The lower box of a table-top plant stand is open below and needs a removable floor that also carries its feet. We build five a year.

Take the box's centre as datum, with z = 0 at its underside. The opening is 168 mm square and 4 mm deep, with 2 mm corners. M4 countersunk screws go up at (±78, ±60). The box's corner blocks bear on the floor from 70 mm outward in x and 54 mm outward in y. Two nuts, 15 mm across flats, lie against the back wall from y 82 to 86, centred at z 12, x 50 and 14. They may end up at any angle. Water drips from above at (±66, 0) and must get out.

The box stands 1 mm above the table on rubber feet 12 mm across and 3 mm high. Loaded, it weighs 3.7 kg, with its centre of mass about 39 mm off centre.

The floor is a 4 mm PETG plate, 167.2 mm square, so it drops into the opening with 0.8 mm of play. Filament printing suits five a year. The inner face is flat and goes down on the bed, with the pockets and countersinks upward.

The feet sit on a 150 mm square, which leaves 75 - 39 = 36 mm before the stand tips. There they lie under the box's corner blocks, so the load goes nearly straight down and hardly bends the plate. Their pockets are 2 mm deep and let 1 mm of each foot stand out.

A nut with a corner pointing down reaches z 12 - 8.7 = 3.3, below the plate's top face. A 3 mm bevel, 120 mm long, clears it. Both the front and the back edge have one, so the plate fits either way round. Two 5 mm holes at (±66, 0) let the drips out.

CAD program (OpenSCAD, mm):

```openscad
// Deck. Floor of the lower box, with the feet; it comes off to reach the supply's wiring and plug.

$fn = 96;
eps = 0.01;

TRAY_Z = 1;
LEAD_IN = 0.6;  // chamfer round the plate's top face
SLIP = 0.4;  // the feet's play in their pockets, on the diameter
WIDE_SLIP = 0.8;
FOOT_SQUARE = 150;
FOOT_D = 12;
FOOT_H = 3;
DRAIN_X = 66;
DRAIN_D = 5;
DECK = 168;  // opening in the underside
DECK_T = 4;  // the plate that shuts it
DECK_R = 4;
DECK_SCREW_X = 78;
DECK_SCREW_Y = 60;
DECK_BEVEL = 3;  // room for the corners of the panel nuts
DECK_BEVEL_L = 120;
CLEAR_M4 = 4.5;
SINK_M4 = 8.96;

function square(side) = [for (p = [[1, 1], [-1, 1], [-1, -1], [1, -1]]) p * side / 2];

DECK_SCREWS = [for (p = square(2)) [p.x * DECK_SCREW_X, p.y * DECK_SCREW_Y]];
DRAINS = [[-DRAIN_X, 0], [DRAIN_X, 0]];

edge = (DECK - WIDE_SLIP) / 2;

module plate() {
    hull()
        for (p = square(2 * (edge - DECK_R)))
            translate(p) {
                cylinder(r = DECK_R, h = DECK_T - LEAD_IN);
                cylinder(r = DECK_R - LEAD_IN, h = DECK_T);
            }
}

module bevel() {
    rotate([90, 0, 90])
        linear_extrude(DECK_BEVEL_L, center = true)
            polygon([
                [edge - DECK_BEVEL - eps, DECK_T + eps],
                [edge + eps, DECK_T - DECK_BEVEL - eps],
                [edge + eps, DECK_T + eps]
            ]);
}

// Screw hole, sunk at 90 degrees from the underside
module screw_hole() {
    translate([0, 0, -eps]) {
        cylinder(d = CLEAR_M4, h = DECK_T + 2 * eps);
        cylinder(r1 = SINK_M4 / 2 + eps, r2 = CLEAR_M4 / 2, h = (SINK_M4 - CLEAR_M4) / 2 + eps);
    }
}

difference() {
    plate();

    // The panel nuts end at any angle: a bevel clears their corners, whichever way round the deck goes in
    for (a = [0, 180])
        rotate(a) bevel();

    for (p = DECK_SCREWS)
        translate(p) screw_hole();

    for (p = square(FOOT_SQUARE))
        translate([p.x, p.y, -eps])
            cylinder(d = FOOT_D + SLIP, h = FOOT_H - TRAY_Z + eps);

    for (p = DRAINS)
        translate([p.x, p.y, -eps])
            cylinder(d = DRAIN_D, h = DECK_T + 2 * eps);
}
```
